The fixed core of a drone's lift motor, 600 a year, carries the windings and both bearings of a rotor that turns at up to 6,500 rpm and pulls up with 21 N. Heights run from its underside: it stands on a pilot 39 mm across and 3.5 high with four M3 clearance holes on a 25 mm circle and four wire and air holes of 6.5 mm between them. The stator has a 16 mm bore and lies from 13 to 23, the bearings are 5 x 13 x 4 mm, the rotor's 46 mm rim turns above 8, and its hub comes down to 25.6.

Both bearing seats and the stator's seat must run true to each other, so I turn the base from 6061-T6 bar. It is a flange 43 mm across and 7.5 high with a tube up to 25.

The bearings sit at the tube's two ends, 17.5 mm apart between centres, in seats 0.01 mm under size. A land of 11 mm bore separates them. The rotor's pull presses the lower bearing up against that land, so thrust does not depend on the press fit.

The stator is bonded on the tube with 0.06 mm of room and rests on a step at 13. The flange is 4 mm thick over the pilot and takes the M3 threads. Its top stays 0.5 mm below the turning rim. A ring-shaped pocket 2.5 mm deep takes off nearly 4 g.

The part in CadQuery (millimetres):

```python
"""Motor base."""

import cadquery as cq

BEARING_PRESS = 0.01
BASE_D, BASE_H, BASE_RECESS = 43, 7.5, (39, 3.5)
BASE_POCKET = (15.3, 20.3, 5)
MOTOR_SCREW_R = 12.5
BASE_VENT_D = 6.8
MOTOR_TUBE, MOTOR_BEARING = (16, 25), (5, 13, 4, 7.6, 10.4)  # 695: bore, outside, width, inner ring, outer ring
STATOR_Z = 13

r, (pilot, low), (tube, top), (_, outside, width, _, land) = BASE_D / 2, BASE_RECESS, MOTOR_TUBE, MOTOR_BEARING
seat, land, tube = (outside - BEARING_PRESS) / 2, land / 2 + 0.3, (tube - 0.06) / 2

# (radius, z) corners, revolved about z
profile = [
    (pilot / 2, 0), (r, 0), (r, BASE_H - 0.5), (r - 0.5, BASE_H),
    (tube + 1, BASE_H), (tube + 1, STATOR_Z), (tube, STATOR_Z),
    (tube, top - 0.3), (tube - 0.3, top), (seat + 0.3, top), (seat, top - 0.3),
    (seat, top - width), (land, top - width), (land, low + width), (seat, low + width),
    (seat, low + 0.3), (seat + 0.3, low), (pilot / 2, low),
]

part = (
    cq.Workplane("XZ")
    .polyline(profile).close()
    .revolve(360, (0, 0, 0), (0, 1, 0))
    .copyWorkplane(cq.Workplane("XY", origin=(0, 0, BASE_H)))
    .circle(BASE_POCKET[1]).circle(BASE_POCKET[0])
    .cutBlind(BASE_POCKET[2] - BASE_H)
)

part = (
    part.copyWorkplane(cq.Workplane("XY", origin=(0, 0, BASE_H)))
    .polarArray(MOTOR_SCREW_R, 45, 360, 4)
    .hole(3)
)

# one takes the wires, and the others let in air
part = (
    part.copyWorkplane(cq.Workplane("XY", origin=(0, 0, BASE_H)))
    .polarArray(MOTOR_SCREW_R, 0, 360, 4)
    .hole(BASE_VENT_D)
)

result = part
```
